A tubular stay braces a thruster's duct against the hull, and this part joins the two.

The duct is a cylinder of 448 mm outside diameter, a 5 mm HDPE skin on rigid foam. The datum is the point where the stay's axis meets that surface. The cylindrical surface ends 17 mm aft of it, where the duct's edge rounds off. Two 4 mm pilot holes for 4.8 x 25 mm tapping screws go through the skin, 14 mm forward of the datum and 11° to each side. For each millimetre along the stay, its axis goes 0.72 mm outward from the duct, 0.43 mm aft and 0.55 mm round the duct, down toward the hull.

The stay is 45 mm tube with a 4 mm wall. It ends square, 36 mm from the datum. If it took all of the thruster's 200 N, it would pull or push with 470 N.

Sea water, constant vibration. Six vehicles a year, one each.

Two shapes meet at a skew angle here, 44° off the duct's radius. That would need an awkward set-up on a mill, while powder printing in PA12 gives it directly.

The foot is a 5 mm saddle curved to the duct, 60 mm long and 30° round, so it spreads the load over about 117 x 60 mm of thin skin. Its middle lies 14 mm forward of the datum, and it stops 1 mm before the duct's rounded edge.

From it rises a 43 mm boss up to the tube's end, then a 36.7 mm peg, 35 mm long. The boss leans aft, so its root reaches 25 mm aft of the datum and overhangs the duct's rounded edge by 8 mm, unsupported there. The tube's bore is 37 mm, which leaves 0.15 mm a side for adhesive. A printed peg can come out 0.3 mm too thick, which would use up that gap, so it is measured and, where too thick, sanded to 0.3 mm under the tube's bore before gluing. At 470 N the peg's 1,058 mm² carries 0.4 MPa.

Two 5.4 mm holes, 11° to each side, take 4.8 mm tapping screws into the duct. The screw heads sit on the saddle, at least 9 mm clear of the boss, so the program's 11 mm cuts for them meet no material.

The part in FreeCAD (millimetres):

```python
"""Starboard stay pad. Joins the stay to the duct.

Drawn where it sits on the vehicle: x forward, y to port, z up. The brief's datum lies at (-1000, -481.6, 651.4).
"""

import FreeCAD as App
import Part
from FreeCAD import Vector
from math import cos, radians, sin

O = Vector(0, 0, 0)
X = Vector(1, 0, 0)
Z = Vector(0, 0, 1)
SIDES = (-1, 1)  # starboard, port
STERN_AT = (-772, 640, 493)
STERN_OUTER = 224
STAY_D = 45
STAY_WALL = 4
STAY_ON_DUCT = 228
STAY_ANGLE = 45
STAY_AIM = (-156, 329, 44)
STAY_START = 36
STAY_PEG = 35


def sided(xyz, side):
    return Vector(xyz[0], side * xyz[1], xyz[2])


def pad_frame(side):
    """On the duct's axis under the stay: z aft, x toward the stay."""
    z = Vector(-1, 0, 0)
    x = Vector(0, -side * cos(radians(STAY_ANGLE)), sin(radians(STAY_ANGLE)))
    origin = sided(STERN_AT, side) - X * STAY_ON_DUCT
    return App.Placement(origin, App.Rotation(x, z.cross(x), z, "ZXY"))


def pad_screws(side):
    place = pad_frame(side).toMatrix()
    screw = Part.makeCylinder(2.7, 20, Vector(STERN_OUTER + 5 - 10, 0, -14), X)
    return [screw.rotated(O, Z, s * 11).transformed(place) for s in SIDES]


PEG = STAY_D - 2 * STAY_WALL - 0.3
side = -1
place = pad_frame(side)

# Pad, as a sector reaching in to the duct's axis
pad = Part.makeCylinder(STERN_OUTER + 5, 60, Vector(0, 0, -44), Z, 30)
pad = pad.rotated(O, Z, -15).transformed(place.toMatrix())

# Stub and peg, along the stay
aim = sided(STAY_AIM, -side).normalize()
foot = place.multVec(Vector(STERN_OUTER, 0, 0))
base = foot - aim * 30
stub = Part.makeCylinder(STAY_D / 2 - 1, STAY_START + 30, base, aim)
peg = Part.makeCylinder(PEG / 2, STAY_START + 30 + STAY_PEG, base, aim)

# Duct, with its seam turned away from the pad
duct = Part.makeCylinder(STERN_OUTER, 200, Vector(0, 0, -100), Z)
duct = duct.rotated(O, Z, 180).transformed(place.toMatrix())

result = pad.fuse(stub.fuse(peg)).removeSplitter()
result = result.cut(duct)
for screw in pad_screws(side):
    result = result.cut(screw)
result = result.removeSplitter()

Part.show(result)
```
